Air at up to 8 bar lifts this piston to open a vacuum valve; springs return it. Heights z are from the floor of the cylinder, valve shut.

- Cylinder: 60 mm bore, hard-anodised, straight up to z = 21.3, open end at 22.5. Air enters at the floor. The stroke is 13 mm, and the seal must stay in the straight bore.
- Stem: 6.16 mm diameter through the piston, with a 9.93 mm shoulder at z = 0.9. A lock nut above bears at z = 10.1, tightened to 7 N m. An M6 washer, 12 mm across and 1.6 mm thick, lies at each end.
- The stem is guided elsewhere; the piston's metal must not rub on the bore.
- No air may pass outside the piston or along the stem.
- Up to 120 °C, greased at assembly, 2 million cycles.

Make 3,000 a year.

The load is 0.8 N/mm² on about 2,750 mm², or 2,200 N. That is modest for aluminium 6061-T6, turned from bar. Rim, bore and both seal grooves are cut in one chucking, so they are concentric.

The disc is 7 mm thick, which houses a 4 mm wide seal groove with 1.5 mm of metal on each side. The washers leave only 6 mm between them, so the front one is sunk 1 mm into a 13 mm recess. Open, the groove ends at z = 20, still inside the straight bore.

The rim is 59.5 mm across, 0.25 mm clear all round, so only rubber touches the cylinder. A 54.5 × 3 mm O-ring on a 54.8 mm groove is squeezed 13%, which limits friction. A second ring, 6 × 1.5 mm, sits in a groove in the bore and seals on the stem.

The nut's preload is about 7 / (0.2 × 0.006) = 5,800 N. Under the washers that gives 76 MPa, well below the alloy's yield.

CAD program (OpenSCAD, mm):

```openscad
// Piston. Here z = 0 is its front face, 1.5 mm above the cylinder's floor with the valve shut.

$fn = 180;

EDGE = 0.3;  // edge break
BORE_D = 60;
PISTON_T = 7;
PISTON_D = BORE_D - 0.5;
PISTON_BORE = 6.2;
PISTON_GLAND = [54.8, 4];
HUB_GLAND = [8.6, 2];
HUB_SEAL_AT = 4;
SPOT_D = 13;  // sinks the front washer
SPOT_DEPTH = 1;
eps = 0.01;

module rod(d, start, end) {
    translate([0, 0, start])
        cylinder(d = d, h = end - start);
}

// Rod with both end edges chamfered.
module chamfered_rod(d, start, end) {
    hull() {
        rod(d - 2 * EDGE, start, end);
        rod(d, start + EDGE, end - EDGE);
    }
}

// Cutter for an outside groove down to diameter d.
module groove(d, start, width) {
    rotate_extrude()
        translate([d / 2, start])
            square([d / 2, width]);
}

// Cutter for the chamfer of a hole that opens downwards at z = 0.
module hole_chamfer(d) {
    translate([0, 0, -eps])
        cylinder(r1 = d / 2 + EDGE + eps, r2 = d / 2 - eps, h = EDGE + 2 * eps);
}

difference() {
    chamfered_rod(PISTON_D, 0, PISTON_T);
    rod(SPOT_D, -eps, SPOT_DEPTH);
    rod(PISTON_BORE, -eps, PISTON_T + eps);
    translate([0, 0, SPOT_DEPTH])
        hole_chamfer(PISTON_BORE);
    translate([0, 0, PISTON_T])
        mirror([0, 0, 1])
            hole_chamfer(PISTON_BORE);
    groove(PISTON_GLAND[0], (PISTON_T - PISTON_GLAND[1]) / 2, PISTON_GLAND[1]);
    rod(HUB_GLAND[0], HUB_SEAL_AT - HUB_GLAND[1] / 2, HUB_SEAL_AT + HUB_GLAND[1] / 2);
}
```
